- Holds a spray head at an angle on a robot's tool face and hides its hoses.
- Datum: tool face and tool axis.
- An adapter ring sits on the face. Its socket is 80.05 mm across and open from 34 to 60 mm. The ring is 116 mm outside and ends at 60 mm. Three countersunk M5 screws, 25 mm long, come in radially through it 47 mm from the face. They stand at 30°, 150° and 270°, counted anticlockwise, looking at the face, from the side to which the head leans.
- Spray head: 1.2 kg, M36 × 1.5 thread 16 mm long. Its seat is centred 220 mm from the face and 58 mm off the axis. It sprays at 76° to the axis.
- Three tubes, 5 to 8 mm, arrive through a 60 mm bore. The 5 mm one must come out beside the head, where its port is.
- Accelerations up to 3 g.
- Solvent and paint mist. A year's need is 300.

A bent, hollow, tapering body is awkward to machine but simple to cast round one sand core, and 300 a year won't pay for a die. I use A356 and paint it.

Load hardly matters. At 3 g the head bends the neck with about 8 N m, which is under 1 MPa. Most walls are 7 to 8 mm so that a core lying slightly off centre still leaves sound metal.

The body starts 112 mm wide against the adapter and narrows to 74 mm at the bend. The bend's centre lies 205 mm from the tool face, and 60 mm of barrel at 76° puts the head's seat in place. A ball shape at the bend gives the tubes room to turn.

Only the ends are machined. The 80 mm spigot is 25 mm long and stays 1 mm off the socket's floor. Three radial M5 threads in its 10 mm wall hold it. The barrel's end is faced and threaded M36 right through its 19 mm of metal, which takes the head's 16 mm, and a 6 mm side hole lets the small tube out.

The part in CadQuery (millimetres):

```python
"""Applicator neck."""

import math
import cadquery as cq

DRAFT = 1.2
SLOPE = math.tan(math.radians(DRAFT))
PASSAGE = 60
ADAPTER_D, ADAPTER_LENGTH, GUN_SPIGOT, GUN_CORNER, GUN_D, GUN_ANGLE, GUN_REACH = 116, 60, 80, 205, 74, 76, 60
GUN_CLOCK, GUN_SCREW_Z, GUN_BALL = (30, 150, 270), ADAPTER_LENGTH - 13, GUN_D / 2 + 2


def spun(points):
    """A solid of revolution about z, from (radius, z) points."""
    return cq.Workplane("XZ").polyline(points).close().revolve(360, (0, 0, 0), (0, 1, 0))


def at_knee(body):
    """Tilt a body built along z into the nozzle's direction, from the corner."""
    return body.rotate((0, 0, 0), (0, 1, 0), GUN_ANGLE).translate((0, 0, GUN_CORNER))


def ball(r):
    return cq.Workplane("XY").sphere(r).rotate((0, 0, 0), (0, 1, 0), 128).translate((0, 0, GUN_CORNER))


def gun_outside():
    low, r = ADAPTER_LENGTH - 25, ADAPTER_D / 2 - 2
    body = spun([
        (0, low),
        (GUN_SPIGOT / 2, low),
        (GUN_SPIGOT / 2, ADAPTER_LENGTH),
        (r, ADAPTER_LENGTH),
        (r, ADAPTER_LENGTH + 6),
        (GUN_D / 2, GUN_CORNER - 4),
        (0, GUN_CORNER - 4),
    ])
    knee_r = GUN_D / 2 - 1
    knee = spun([(0, 4), (knee_r, 4), (knee_r - SLOPE * (GUN_REACH - 4), GUN_REACH), (0, GUN_REACH)])
    return body.union(ball(GUN_BALL)).union(at_knee(knee))


def gun_room():
    room = spun([
        (0, 15),
        (PASSAGE / 2, 15),
        (PASSAGE / 2, ADAPTER_LENGTH + 8),
        (46, ADAPTER_LENGTH + 20),
        (GUN_D / 2 - 7, GUN_CORNER - 4),
        (0, GUN_CORNER - 4),
    ])
    knee = spun([
        (0, 4),
        (GUN_D / 2 - 9, 4),
        (GUN_D / 2 - 9, GUN_REACH - 22),
        (14, GUN_REACH - 18),
        (14, GUN_REACH + 12),
        (0, GUN_REACH + 12),
    ])
    return room.union(ball(GUN_BALL - 7)).union(at_knee(knee))


neck = gun_outside().cut(gun_room())

# M5 screws around the spigot
screw = cq.Workplane("YZ", origin=(GUN_SPIGOT / 2 - 10.3, 0, GUN_SCREW_Z)).circle(5 / 2).extrude(10.3 + 1)
for angle in GUN_CLOCK:
    neck = neck.cut(screw.rotate((0, 0, 0), (0, 0, 1), angle))

# M36 nozzle thread
gun_thread = cq.Workplane("XY", origin=(0, 0, GUN_REACH - 22)).circle(36 / 2).extrude(22 + 1)
neck = neck.cut(at_knee(gun_thread))

# Trigger port
trigger_hole = cq.Workplane("YZ", origin=(1.6 - GUN_D / 2 - 1, 0, GUN_REACH - 32)).circle(6 / 2).extrude(8.5 + 1)
neck = neck.cut(at_knee(trigger_hole))

result = neck
```
